Over rough ground the passenger of an open utility vehicle wants something overhead to hold. The roof of the roll cage has two parallel steel cross tubes, 50.8 mm across, with their axes 550 mm apart along the roof, which rises 10.5° toward the rear. The handle joins them on the passenger's side.

- 4,000 a year.
- Room for two gloved hands side by side.
- It hangs below the roof tubes, so that knuckles stay inside the cage in a roll-over, but no lower than 120 mm below their axes, for headroom.
- It carries the passenger's full weight, 900 N, doubled for a jolt.
- Rain, sun and gloves with grit on them.

A 25 mm tube fills a gloved hand comfortably, so I start there and check the wall. Taken as a simple beam over the full 550 mm, 1,800 N in the middle gives 247.5 N·m. A 25 × 2 mm tube has a section modulus of 770 mm³ and sees 321 MPa, below the 355 MPa yield of S355. The welded ends make the real stress lower.

From each roof tube the handle runs down at 45°, then parallel to the roof, with its axis 85 mm below those of the tubes. Its underside is at 98 mm, inside the headroom limit. The two bends have a 60 mm radius and leave 330 mm of straight grip, enough for two hands.

Each end is coped to the 50.8 mm tube and welded straight on, without brackets or screws to work loose. The handle is powder-coated with the roof.

The model, in OpenSCAD:

```openscad
// Grab handle, drawn with the roof level.

$fn = 96;

CAGE = [50.8, 3];
GRAB = [25, 2];
ROOF_TUBE_X = [190, 740];
GRAB_PATH = [
    [ROOF_TUBE_X[0] + 7, -7],
    [ROOF_TUBE_X[0] + 85, -85],
    [ROOF_TUBE_X[1] - 85, -85],
    [ROOF_TUBE_X[1] - 7, -7]
];
GRAB_BEND = 60;

// The legs slope at 45 degrees; each bend starts and ends this far from its corner
setback = GRAB_BEND * tan(22.5);
start = GRAB_PATH[0];
left = GRAB_PATH[1];
right = GRAB_PATH[2];
end = GRAB_PATH[3];

// Stations along a bend: [x, z, slope]
bend_steps = ceil($fn / 8);
function bend(x, z, from) = [
    for (i = [0 : bend_steps])
        let (a = from + 45 * i / bend_steps)
        [x + GRAB_BEND * sin(a), z - GRAB_BEND * cos(a), a]
];

path = concat(
    [[start[0], start[1], -45]],
    bend(left[0] + setback, left[1] + GRAB_BEND, -45),
    bend(right[0] - setback, right[1] + GRAB_BEND, 0),
    [[end[0], end[1], 45]]
);

// Solid round bar along the path
module bar(r) {
    n = $fn;
    last = len(path) - 1;
    polyhedron(
        points = [
            for (p = path, j = [0 : n - 1])
                let (t = 360 * j / n)
                [p[0] - r * cos(t) * sin(p[2]), r * sin(t), p[1] + r * cos(t) * cos(p[2])]
        ],
        faces = concat(
            [[for (j = [n - 1 : -1 : 0]) j]],
            [
                for (i = [0 : last - 1], j = [0 : n - 1])
                    let (k = (j + 1) % n)
                    [i * n + j, i * n + k, (i + 1) * n + k, (i + 1) * n + j]
            ],
            [[for (j = [0 : n - 1]) last * n + j]]
        ),
        convexity = 4
    );
}

module roof_tubes() {
    for (x = ROOF_TUBE_X)
        translate([x, 0, 0])
            rotate([90, 0, 0])
                cylinder(d = CAGE[0], h = 60, center = true);
}

difference() {
    bar(GRAB[0] / 2);
    bar(GRAB[0] / 2 - GRAB[1]);
    roof_tubes();
}
```
